- Joins a rubber suction cup to a hollow rod and leads the vacuum through.
- Datum: front end of the rod, z = 0, forward positive.
- Rod: female M5, 11.5 mm deep. A nylon washer, 10 x 5.3 x 1 mm, seals the joint and has to sit centred.
- Cup: seats at z = 4. From there it has a 6.6 mm throat, 4 mm long, rounded by 0.6 mm at the seat and opening into a 9.8 mm chamber. A skirt of 16.6 mm bore reaches 1.5 mm back from the seat. The cup's lip is at z = 26.5.
- Push on the cup: up to 189 N. Vacuum pull: 26 N. Payload: 2.9 N at the lip, in any direction, up to 20 mm off the axis.
- The passage must be at least 2 mm wide.
- Fitters change the cup by hand, and the stem with a spanner.
- Needed: 5,000 a year.

Soft rubber under 189 N needs a broad seat. A flange of 16.5 mm fills the cup's skirt and backs it with about 158 mm², or 1.2 MPa. A 10 mm hexagon alone would give 39 mm² and 4.8 MPa.

Ahead of the flange, a 7 mm shank stretches the throat slightly. A 9.5 mm barb then hooks behind its step; it tapers to 6 mm, so it enters the throat without tools.

The passage is 2.2 mm, opened to 3 mm for the front 7 mm. The narrowest section is the 3.9 mm thread relief. The payload bends it with up to 2.9 × √(27.6² + 20²) = 99 N mm, about 19 MPa, and 7075-T6 carries that easily.

A 5.25 mm collar centres the washer. It is 0.8 mm long, less than the washer's 1 mm, so the washer is clamped first.

The stem is turned from bar, the hexagon milled, and the barb turned last. It is then anodised.

The model, in build123d:

```python
"""Cup stem; z = 0 is the underside of its hexagon, which sits on the washer, 1 mm ahead of the rod's front end."""

from math import radians, tan
from build123d import *

FINE_EDGE = 0.15  # on thin rims
DRILL_POINT = 140
M5 = 5
THREAD_LEAD = 0.5
STEM_FLATS = 10
STEM_CORNERS = 11.3
STEM_HEX_L = 2
COLLAR_D = 5.25  # centres the sealing washer
COLLAR_L = 0.8  # less than the washer is thick
FLANGE_D = 16.5  # backs the cup's neck against the full thrust
FLANGE_L = 1
CUP_SEAT_Z = STEM_HEX_L + FLANGE_L
STEM_THREAD_L = 9.5
STEM_RELIEF_D = 3.9
STEM_RELIEF_W = 1.3
STEM_WAY = 2.2
STEM_MOUTH_D = 3
STEM_MOUTH_L = 7
SHANK_D = 7
SHANK_L = 4
BARB_D = 9.5
BARB_LAND = 0.6
BARB_L = 3.5
BARB_TIP_D = 6
BARB_Z = CUP_SEAT_Z + SHANK_L


def point_length(d):
    """Length of a drill's point."""
    return d / 2 / tan(radians(DRILL_POINT / 2))


def disc(d, z=0, bore=0):
    """Sketch of a circle or ring square to the axis."""
    with BuildSketch(Plane.XY.offset(z)) as sketch:
        Circle(d / 2)
        if bore:
            Circle(bore / 2, mode=Mode.SUBTRACT)
    return sketch.sketch


def half_section(*corners):
    """Sketch to revolve about Z, through corners (diameter, z) or (diameter, z, fillet radius)."""
    with BuildSketch(Plane.XZ) as sketch:
        with BuildLine():
            Polyline([(d / 2, z) for d, z, *_ in corners], close=True)
        make_face()
        for d, z, radius in (corner for corner in corners if len(corner) == 3):
            fillet(sketch.vertices().sort_by_distance((d / 2, z, 0))[0], radius)
    return sketch.sketch


def rims(builder, *places):
    """The round edges about the axis at the places (diameter, z)."""
    return [edge for edge in builder.edges().filter_by(GeomType.CIRCLE) for d, z in places
            if abs(edge.radius - d / 2) < 1e-4 and (edge.arc_center - Vector(0, 0, z)).length < 1e-4]


def drill(face, d, depth, mouth=0):
    """A drilled hole with its point, into the plane's origin; depth is that of the full diameter."""
    with Locations(face):
        Cylinder(d / 2, depth, align=(Align.CENTER, Align.CENTER, Align.MAX), mode=Mode.SUBTRACT)
        if mouth:
            Cone(0, mouth / 2, mouth / 2, align=(Align.CENTER, Align.CENTER, Align.MAX), mode=Mode.SUBTRACT)
    with Locations(face.offset(-depth)):
        Cone(0, d / 2, point_length(d), align=(Align.CENTER, Align.CENTER, Align.MAX), mode=Mode.SUBTRACT)


with BuildPart() as stem:
    # Hexagon with turned corners, flange, shank and barb
    with BuildSketch():
        RegularPolygon(STEM_FLATS / 2, 6, major_radius=False, rotation=30)
        Circle(STEM_CORNERS / 2, mode=Mode.INTERSECT)
    extrude(amount=STEM_HEX_L)
    extrude(disc(FLANGE_D, STEM_HEX_L), FLANGE_L)
    chamfer(rims(stem, (FLANGE_D, STEM_HEX_L), (FLANGE_D, CUP_SEAT_Z)), FINE_EDGE)
    extrude(disc(SHANK_D, CUP_SEAT_Z), SHANK_L)
    revolve(half_section((0, BARB_Z), (BARB_D, BARB_Z), (BARB_D, BARB_Z + BARB_LAND),
                         (BARB_TIP_D, BARB_Z + BARB_L), (0, BARB_Z + BARB_L)), Axis.Z)
    # Washer collar, relief and thread
    extrude(disc(M5), -STEM_THREAD_L)
    extrude(disc(COLLAR_D), -COLLAR_L)
    extrude(disc(SHANK_D, -COLLAR_L, STEM_RELIEF_D), -STEM_RELIEF_W, mode=Mode.SUBTRACT)
    chamfer(rims(stem, (M5, -STEM_THREAD_L)), THREAD_LEAD)
    chamfer(rims(stem, (COLLAR_D, -COLLAR_L)), FINE_EDGE)
    Hole(STEM_WAY / 2)
    drill(Plane.XY.offset(BARB_Z + BARB_L), STEM_MOUTH_D, STEM_MOUTH_L)

result = stem.part
```
